- Carries one blower rotor, its timing gear and an overhung belt pulley, at up to 2000 rpm.
- Positions along the axis from the chamber's middle, pulley side positive:
  - gear and its clamping ring, bore 35: -277.7 to -225.7
  - lock nut M40 × 1.5: -221.7 to -207.7
  - ball bearing, bore 40: -207.7 to -177.5
  - rotor, bore 45: -119.9 to 119.6, with a recess 55 wide and 6 deep at its pulley end
  - roller bearing, bore 40: 189.2 to 207.2
  - loose rings, bore 40, one sealed by an O-ring: up to 310
  - pulley, bore 38: 310 to 369, key 10 × 8 × 50
- Seal sleeves, bore 40, fill the spaces between rotor and bearings.
- The pulley and everything back to the rotor must be clamped endways.
- Loads: 165 N·m; 3000 N belt pull at 341.5; up to 4.6 kN along the rotor; 1.3 kN at the gear.
- 400 a year.

Bending peaks at the roller bearing: 3000 N × 143 mm on a 40 mm section gives 68 MPa, reversing every turn. That calls for heat-treated 42CrMo4, turned from bar with the seats ground between centres.

Between the rotor and the pulley seat the shaft has no groove or thread. An M12 hole in the end takes a bolt that clamps the whole stack. The shaft stops 1 mm inside the hub, so the bolt presses on the pulley and not on the shaft. The nut thread and its relief are at the gear end, where the gear's force bends the relief by under 10 MPa.

The rotor seat is 45.06 mm for a shrink fit, and ends at a 52 mm collar that takes up the recess's depth, with 1.5 mm clear all round. A 2.5 mm fillet eases the step down to 40. Near the pulley the shaft tapers over 4 mm to the 38 seat, whose keyway is 5 mm deep.

The part in build123d (millimetres):

```python
"""Drive shaft."""

from math import sqrt
from build123d import *

GEAR_END_GAP = 0.15
DRIVE_END_GAP = 0.45
CASING_L = 240
PLATE_H = 80
BEARING_D = 40
CARRIER_T = 7
PROUD = 0.15  # the outer rings stand out of their carriers, so that the retainers clamp them
SHIM_T = 0.5
GEAR_W = 32
GEAR_BORE = 35
LOCK_L = 20
GEAR_L = GEAR_W + LOCK_L
PULLEY_X = 310
HUB_SEAT_L = 59
PULLEY_BORE = 38
KEY_B = 10
KEY_H = 8
KEY_L = 50
KEY_IN_SHAFT = 5
ROTOR_BORE, SHRINK, BEARING_FIT, GEAR_FIT, SLIP = 45, 0.06, 0.01, 0.01, 0.02  # t6 under the rotors, k5 under the bearings, h5 under the gears
COLLAR_D = 52
COLLAR_L = 6
RELIEF_W = 3
THREAD_L = 18
CENTRE_D, TAP_CENTRE_D = 6, 14
FACE_X = CASING_L / 2
ROTOR_FROM, ROTOR_TO = -FACE_X + GEAR_END_GAP, FACE_X - DRIVE_END_GAP
SEAT_X, COLLAR_X = ROTOR_FROM + 1, ROTOR_TO - COLLAR_L  # the rotor's seat ends inside it, so that the sleeve bears on the rotor
ROLLER_X = FACE_X + PLATE_H + CARRIER_T + PROUD  # where the bearings end
BALL_X = ROLLER_X + SHIM_T
GEAR_X, SLINGER_X = BALL_X + THREAD_L, ROLLER_X + THREAD_L
NECK_X = PULLEY_X - 2
SHAFT_FROM, SHAFT_TO = -GEAR_X - GEAR_L - 1, PULLEY_X + HUB_SEAT_L - 1
KEY_X = (PULLEY_X + SHAFT_TO) / 2
JOURNAL_D, THREAD_RELIEF_D = BEARING_D + BEARING_FIT, BEARING_D - 2.4
COMMON_STEPS = [(GEAR_BORE - GEAR_FIT, -GEAR_X - RELIEF_W), (GEAR_BORE - 1, -GEAR_X),
                (BEARING_D, -BALL_X - RELIEF_W / 2), (THREAD_RELIEF_D, -BALL_X + RELIEF_W / 2),
                (JOURNAL_D, SEAT_X), (ROTOR_BORE + SHRINK, COLLAR_X), (COLLAR_D, ROTOR_TO)]
DRIVE_STEPS = COMMON_STEPS + [(JOURNAL_D, ROLLER_X), (BEARING_D - SLIP, NECK_X), (PULLEY_BORE - SLIP, SHAFT_TO)]
SHAFT_LEADS = {**dict.fromkeys((SHAFT_FROM, -GEAR_X, SLINGER_X, SHAFT_TO), (1, 1)), SEAT_X: (0.5, 2), NECK_X: ((BEARING_D - PULLEY_BORE) / 2, 4)}  # depth, length
SHAFT_FILLETS = {SEAT_X: 1.5, COLLAR_X: 1, ROTOR_TO: 2.5}
SHAFT_TAP = (12, 10.2, 27, 32)


def outline(*corners):
    """A polygon; a third number rounds that corner."""
    with BuildSketch() as sketch:
        Polygon(*[c[:2] for c in corners], align=None)
        for x, y, radius in [c for c in corners if len(c) == 3]:
            fillet(sketch.vertices().sort_by_distance((x, y, 0))[0], radius)
    return sketch.sketch


def turned(*corners):
    """A section of (radius, height) corners, revolved about z."""
    with BuildPart() as solid:
        with BuildSketch(Plane.XZ):
            add(outline(*corners))
        revolve(axis=Axis.Z)
    return solid.part


def tapped(thread, core, thread_depth, drill_depth):
    """A blind tapped hole below z = 0."""
    return turned((0, 0), (0, -drill_depth), (core / 2, -drill_depth), (core / 2, -thread_depth), (thread / 2, -thread_depth), (thread / 2, 0))


def step_corners(steps):
    """The corners of each step: at a shoulder the larger side has the lead-in, the smaller the fillet."""
    def edge(d, z, other, way):
        if other < d and z in SHAFT_LEADS:
            deep, length = SHAFT_LEADS[z]
            return [(d / 2 - deep, z), (d / 2, z + way * length)][::way]
        return [(d / 2, z, SHAFT_FILLETS[z]) if other > d and z in SHAFT_FILLETS else (d / 2, z)]

    row = [(0, SHAFT_FROM), *steps, (0, None)]
    return [edge(d, start, before, 1) + edge(d, end, after, -1) for (before, start), (d, end), (after, _) in zip(row, row[1:], row[2:])]


def shaft(steps):
    """A stepped shaft along z, centre-drilled at both ends and tapped at the drive end."""
    end = steps[-1][1]
    with BuildPart() as bar:
        add(turned((0, SHAFT_FROM + CENTRE_D / 2 * sqrt(3)), (CENTRE_D / 2, SHAFT_FROM), *dict.fromkeys(sum(step_corners(steps), [])),
                   (TAP_CENTRE_D / 2, end), (0, end - TAP_CENTRE_D / 2 * sqrt(3))))
        with Locations((0, 0, end)):
            add(tapped(*SHAFT_TAP), mode=Mode.SUBTRACT)
    return bar.part


with BuildPart() as bar:
    add(shaft(DRIVE_STEPS))
    with BuildSketch(Plane.YZ.offset(PULLEY_BORE / 2 - KEY_IN_SHAFT)):
        with Locations((0, KEY_X)):
            SlotOverall(KEY_L, KEY_B, rotation=90)
    extrude(amount=KEY_H, mode=Mode.SUBTRACT)

result = bar.part
```
